- Rear wall of an outdoor inverter's sealed box, against a wet air duct (IP66).
- Fills an aluminium frame, 586×508 mm inside, corners R13. Positions (y, z) from its middle.
- Heat sink behind, at (53, −71): five modules, together 382×122, stand through the wall. O-ring line 428×168. M5 screws from inside, about the sink's middle: (±40/±120/±206, ±76), (±206, 0).
- Choke pots behind, O-ring line 5 outside each mouth, leads passing through: five, 80×66, at (0/±100/±200, 191), M4 at (±44, ±40) about each; three, 122×80, at (−107/53/213, 89), M4 at (±65, ±47).
- Duct, M4 from behind, carrying 1,490 N: (±80/±240, ±243), (±218, −227/−199), (±278, 212).
- Board supports inside, M4: (−166, −189), (−72/38/148/258, −207), (−166/−82/−52/1.5/86/133/238/276, 29), (−280, 18/132), (−30, 132).
- M16 socket: (−262, −212).
- 4,000 yearly.

This wall has nine windows and 77 holes, and water runs behind it. A die that blanks and pierces all of them at one stroke would need a press of some 3 MN, and doesn't pay at 4,000 a year: a laser cuts the 7.2 m of edge in about three minutes, or 200 hours a year. 5052-H32 welds to the frame and resists wet air.

Threads are the likely leaks. The 46 screws from behind therefore go into closed-end clinch nuts, in 6.4 mm holes, and the board supports stand on blind clinched standoffs, in 7.1 mm holes. The sink's 14 screws lie inside its O-ring, so plain 5.5 mm holes do.

The sink window, 396×136 mm, leaves 7 mm round the modules and 16 mm to the O-ring line. Each pot window is 3 mm smaller than the mouth on every side, 8 mm inside the O-ring line.

I use 3 mm plate, as only 26 mm of metal remains between the upper windows and the O-rings need a flat seat. The nuts' shanks fill only 1.4 mm of its depth, so if just six duct screws carried, each hole would see 1,490 / 6 / (6.4 × 1.4) = 28 MPa.

CAD program (FreeCAD, mm):

```python
"""Box back. y and z are drawn along X and Y. Heights z count from the unit's feet, 352 under the wall's middle;
the last step moves that middle to the origin. The rear face lies on Z = 0."""

import FreeCAD as App
import Part
from FreeCAD import Vector

SHEET = 2
PLATE = 3
CLEAR = {3: 3.4, 4: 4.5, 5: 5.5, 6: 6.6, 8: 8.4}  # clearance holes by thread
FLOOR_NUT = dict(d=4, hole=6.4, shoulder=8, high=11)  # closed-end clinch nuts
BACK_NUT = dict(FLOOR_NUT, high=6)  # a low type, made to order, to stay 8 from the live pins above it
STANDOFF_D = {3: 4.2, 4: 7.1}
PANEL_PLAY = 0.3  # a panel hole over the thread that passes it
BOX_H = 512
BOX_R = 15
BOX_LOW = 96
BOX_W = 590
BOX_TOP = BOX_LOW + BOX_H
BOX_Z = BOX_LOW + BOX_H / 2
HAND_Z = 558.5
HAND_H = 36
LIP_YS, LIP_HOLE = (-240, -80, 80, 240), 13
LIP_SCREWS = [(y, z) for z in (BOX_LOW + LIP_HOLE, BOX_TOP - LIP_HOLE) for y in LIP_YS]
BRACE_Y = 229
BRACE_HOLE = 11
BRACE_SCREW_ZS = (125, 153)
STRAP_Y = 278
STRAP_Z = HAND_Z + (HAND_H + PLATE) / 2
STRAP_HOLE = 14
SIGNAL_THREAD = 16
FAN_SOCKET = (-262, 140)  # y, z
SINK_Y = 53
SINK_Z = 281
SINK_WINDOW = (396, 136)
SINK_SCREWS = [(y, z) for z in (-76, 76) for y in (-206, -120, -40, 40, 120, 206)] + [(-206, 0), (206, 0)]
MODULE_YS = [SINK_Y + 80 * k for k in range(-2, 3)]
BRIDGE_YS = MODULE_YS[::2]
# coil and wound: a winding's length and build
BOOST = dict(name="Boost", ys=[100 * k for k in range(-2, 3)], z=543, room=(80, 66), deep=56, fin=16,  # 420 uH at 32 kHz
             build=13, strip=32, stub=22.5, gap=0.7, blocks=1, block=4, foil=(42, 0.2), turns=24, coil=44, wound=6)
OUTPUT = dict(name="Output", ys=BRIDGE_YS, z=441, room=(122, 80), deep=73, fin=18,  # 290 uH at 16 kHz
              build=16, strip=45, stub=27, gap=0.8, blocks=3, block=8, foil=(70, 0.3), turns=22, coil=72, wound=8)
POT_SCREW = (4, 7)
POWER_POSTS = [(-166, 163)] + [(-72 + 110 * k, 145) for k in range(4)] + [(y, 381) for y in (-166, 86, 276)]
BACK_POSTS = [(-280, 370), (-280, 484), (-30, 484)]
POWER_RESTS = [(y, POWER_POSTS[-1][1]) for y in (-82, -52, 1.5, 133, 238)]  # their standoffs carry nylon posts, which take the push on the power board's terminals


def corners(w, h):
    return [(s * w / 2, t * h / 2) for t in (-1, 1) for s in (-1, 1)]


def rounded_plate(w, h, r, y, z):
    """A plate with rounded corners, centred on y, z."""
    box = Part.makeBox(w, h, PLATE, Vector(y - w / 2, z - h / 2, 0))
    return box.makeFillet(r, [e for e in box.Edges if e.BoundBox.ZLength > PLATE / 2])


def pierce(points, d):
    """Cutters for round holes."""
    return [Part.makeCylinder(d / 2, PLATE, Vector(y, z, 0)) for y, z in points]


def pot_screws(c):
    return corners(c["room"][0] + 2 * POT_SCREW[0], c["room"][1] + 2 * POT_SCREW[1])


POT_SCREWS = [(y + u, c["z"] + v) for c in (BOOST, OUTPUT) for y in c["ys"] for u, v in pot_screws(c)]
BRACE_SCREWS = [(s * (BRACE_Y - BRACE_HOLE), z) for s in (-1, 1) for z in BRACE_SCREW_ZS]
STRAP_SCREWS = [(s * STRAP_Y, STRAP_Z - STRAP_HOLE) for s in (-1, 1)]
SHROUD_SCREWS = LIP_SCREWS + BRACE_SCREWS
BACK_SCREWS = POT_SCREWS + SHROUD_SCREWS + STRAP_SCREWS

back = rounded_plate(BOX_W - 2 * SHEET, BOX_H - 2 * SHEET, BOX_R - SHEET, 0, BOX_Z)

cutters = [rounded_plate(*SINK_WINDOW, 5, SINK_Y, SINK_Z)]
cutters += pierce([(SINK_Y + y, SINK_Z + z) for y, z in SINK_SCREWS], CLEAR[5])
for c in (BOOST, OUTPUT):
    for y in c["ys"]:
        cutters.append(rounded_plate(c["room"][0] - 6, c["room"][1] - 6, 5, y, c["z"]))
cutters += pierce(BACK_SCREWS, BACK_NUT["hole"])
cutters += pierce(POWER_POSTS + BACK_POSTS + POWER_RESTS, STANDOFF_D[4])
cutters += pierce([FAN_SOCKET], SIGNAL_THREAD + PANEL_PLAY)

result = back.cut(cutters).translated(Vector(0, -BOX_Z, 0))
Part.show(result)
```
